- Keeps the rear eye of an air cylinder in place along its pin, inside the closed body of a sack clamp.
- Datum: the inner face of the body's side plate. The eye's ball begins 65.5 mm from it. The ball is 21 mm wide, with an end face 19 mm across, and needs a little side play.
- Pin: 16 mm, pushed in from outside through the side plate, then on through the eye.
- The fitter can hardly see or reach the space between plate and eye.
- Load: only slight side forces from the cylinder.
- 600 a year.

With so little load, a piece of tube sawn square is enough: 22 mm outside with 2.5 mm wall, in mild steel. Its 17 mm bore passes the pin with room to spare, and its end still overlaps the ball's end face by about 1 mm all round.

The length is 65 mm, which leaves the ball half a millimetre of play.

A loose spacer would have to be held in line by feel while the pin goes in. This one is welded to the side plate, around the pin's hole, so it is always in place and also leads the pin towards the eye. That is why the steel is a plain weldable grade; it is painted together with the body.

The model, in build123d:

```python
"""Long spacer."""

from types import SimpleNamespace as Sizes
from build123d import *

SHEET = 4
REAR_EYE = Sizes(reach=32, wide=21, lug=15, base=10, r=21)  # swivel eye as ISO 15552 MP6
BODY_WIDE = 350
SIDE_THICK = SHEET
HOOD_WIDE = BODY_WIDE - 2 * SIDE_THICK
HORN_X = 95
SPACER_D, SPACER_WALL, EYE_PLAY = 22, 2.5, 0.5
LONG_SPACER = HOOD_WIDE / 2 - HORN_X - REAR_EYE.wide / 2 - EYE_PLAY


def ring(outside, inside, plane=Plane.XY):
    with BuildSketch(plane) as section:
        Circle(outside / 2)
        if inside:
            Circle(inside / 2, mode=Mode.SUBTRACT)
    return section.sketch


with BuildPart() as spacer:
    extrude(ring(SPACER_D, SPACER_D - 2 * SPACER_WALL), LONG_SPACER)

result = spacer.part
```
